Under a level aluminium panel hangs a circuit board, above running water. It needs a cover against splashes from below and from the sides.

Datum: centre of the board, underside of the panel.

- The panel is 3 thick and has 3.4 holes at (±118, ±24), open from above.
- Board, sockets and wiring fill x -114 to 108 and y ±24, and reach 25 below the panel.
- One sensor cable, 2.5 across, enters from the +x end at y -12, close under the panel.
- A frame rail's face stands at y 29.
- The water is 80 below the panel; the cover must stay 40 above it.
- Condensation must be able to leave. A full seal is not asked for.
- The cover comes off for service a few times a year.
- Quantity: one a year.

For a single box with bosses inside, a mould makes no sense. It is printed in PA12 powder, which needs no supports and takes tapping screws.

The tray is 244 x 56 x 28 with 2 mm walls and floor. That leaves 26 inside for wiring that reaches 25, 1 mm to the rail, and 52 above the water.

Four 8 mm square bosses fill the corners under the panel's holes. Each has a 2.3 pilot 10 deep, so a 2.9 x 9.5 tapping screw through the panel bites 6.5 and does not bottom.

The cable lies in an open notch in the end wall, 2.6 wide and 5 deep. The cover can therefore be lowered without unplugging or threading the cable. A 6 mm weep hole in the floor near that end lets condensation out. A 2 mm hole would be too small: a drop hanging in it holds 4 x 0.072 N/m / 0.002 m = 144 Pa, or 15 mm of water; less the 2 mm floor and the 1 mm drop, some 12 mm could stand in the tray, and the wiring hangs 1 mm above the floor. The 6 mm hole holds only 5 mm, which the floor and a 3 mm drop use up. It spans x 111 to 117, and nothing hangs over it.

The model, in CadQuery:

```python
"""Splash cover, open side up. Origin: centre of the floor's outer face; the panel's underside is at z 28."""

import cadquery as cq

box_w = 244
box_d = 56
box_h = 28
box_wall = 2
box_boss_d, box_pilot, box_pilot_depth, weep_d = 8, 2.3, 10, 6  # a smaller weep hole would hold water back
box_screws = [(u * (box_w - box_boss_d) / 2, v * (box_d - box_boss_d) / 2) for u in (-1, 1) for v in (-1, 1)]
notch_y, notch_w, notch_depth = -12, 2.6, 5  # for the sensor cable, with 0.1 to spare

bosses = (
    cq.Workplane("XY")
    .pushPoints(box_screws)
    .rect(box_boss_d, box_boss_d)
    .extrude(2 * box_h)
)
pocket = (
    cq.Workplane("XY", origin=(0, 0, box_wall))
    .rect(box_w - 2 * box_wall, box_d - 2 * box_wall)
    .extrude(box_h)
    .cut(bosses)
)
notch = (
    cq.Workplane("YZ", origin=(box_w / 2, notch_y, box_h))
    .slot2D(2 * notch_depth, notch_w, 90)
    .extrude(-box_wall)
)

cover = (
    cq.Workplane("XY")
    .box(box_w, box_d, box_h, centered=(True, True, False))
    .edges("|Z")
    .fillet(box_boss_d / 2)
    .cut(pocket)
    .faces(">Z")
    .workplane(origin=(0, 0, box_h))
    .pushPoints(box_screws)
    .hole(box_pilot, box_pilot_depth)
    .pushPoints([(box_w / 2 - box_boss_d, 0)])
    .hole(weep_d)
    .cut(notch)
)

result = cover
```
